While a robot swings, this part presses a row of cartons down. Two air cylinders, 260 mm apart along the row, push it with 377 N together over a 100 mm stroke. Each rod ends in a 24 mm long M12 × 1.25 thread below a shoulder, and takes one 6 mm nut above the part and one below it.

The row is 850 mm long and 280 mm deep. The part moves down between side plates 960 mm apart. Along the row's depth, a wall stands 120 mm from the rods' line on one side and 190 mm on the other. The surroundings are damp, with spilt milk, and weight costs payload. 300 a year.

The part reaches 300 mm past each cylinder. A flat 3 mm sheet would bow more than 10 mm at its ends under the full push and leave the outer cartons loose. Folded into a hat section it hardly bends at all, so thin sheet is enough.

I cut it from 3.04 mm 5052-H32, which folds without cracking and stands damp, and fold it four times. The raised middle is 110 mm wide and takes the rods. The two 45 mm brims press on the cartons from 33 mm lower. Below the sheet, the threads and nuts reach down 15 mm, so they stay 18 mm clear of the carton tops.

The pad is 860 mm long, which covers the row, and 222 mm across, which passes the nearer wall by 9 mm. The rod holes are 14 mm, so each cylinder keeps its own line.

The part in build123d (millimetres):

```python
"""Pressure pad.

x runs across it from one brim's free edge, so the rods' line lies at x = 111; y runs along the row from its middle, and z up from the brims' underside.
"""

import math
from collections import namedtuple
from build123d import *

PAD_Y = 130


def chain(arcs):
    """The face inside a row of corners (point,) and arcs (start, middle, end) that lines join."""
    edges = []
    for arc, following in zip(arcs, arcs[1:] + arcs[:1]):
        if len(arc) == 3:
            edges.append(Edge.make_three_point_arc(*arc))
        if (following[0] - arc[-1]).length > 1e-6:
            edges.append(Edge.make_line(arc[-1], following[0]))
    face = Face(Wire(edges))
    return face if face.normal_at().Z > 0 else -face


def outline(points):
    """A polygon of (x, y) or (x, y, corner radius)."""
    arcs = []
    for k, point in enumerate(points):
        p = Vector(*point[:2])
        if len(point) == 2 or not point[2]:
            arcs.append((p,))
            continue
        a, b = ((Vector(*points[i % len(points)][:2]) - p).normalized() for i in (k - 1, k + 1))
        half, r = math.acos(a.dot(b)) / 2, point[2]
        arcs.append((p + a * (r / math.tan(half)), p + (a + b).normalized() * (r / math.sin(half) - r), p + b * (r / math.tan(half))))
    return chain(arcs)


def oblong(x0, x1, y0, y1, r=0):
    return outline([(x0, y0, r), (x1, y0, r), (x1, y1, r), (x0, y1, r)])


def rod(d, z0, z1, at=(0, 0)):
    return Solid.make_cylinder(d / 2, z1 - z0, Plane((*at, z0)))


def block(x0, x1, y0, y1, z0, z1):
    return Solid.make_box(x1 - x0, y1 - y0, z1 - z0, Plane((x0, y0, z0)))


Fold = namedtuple("Fold", "t width legs angles holes")


def bend_radius(fold):
    return round(1.3 * fold.t, 1)


def leg_frames(fold):
    """Where the underside of each leg begins."""
    frames = [Location()]
    for length, angle in zip(fold.legs, fold.angles):
        centre = fold.t + bend_radius(fold) if angle > 0 else -bend_radius(fold)
        frames.append(frames[-1] * Pos(length, 0, centre) * Rot(0, -angle, 0) * Pos(0, 0, -centre))
    return frames


ROD_HOLE = 14
PAD = Fold(3.04, 860, [45, 22, 110, 22, 45], [90, -90, -90, 90], [(2, 55, y, ROD_HOLE) for y in (PAD_Y, -PAD_Y)])  # its brims press the cartons
fold = PAD

frames, half = leg_frames(fold), fold.width / 2
with BuildPart() as part:
    for frame, length in zip(frames, fold.legs):
        add(frame * block(0, length, -half, half, 0, fold.t))
    for frame, length, angle in zip(frames, fold.legs, fold.angles):
        centre = fold.t + bend_radius(fold) if angle > 0 else -bend_radius(fold)
        edge = Plane.YZ.offset(length) * oblong(-half, half, 0, fold.t)
        add(frame * Solid.revolve(edge, abs(angle), Axis((length, 0, centre), (0, -angle, 0))))
    for leg, x, y, d in fold.holes:
        add(frames[leg] * rod(d, -1, fold.t + 1, (x, y)), mode=Mode.SUBTRACT)

result = part.part
```
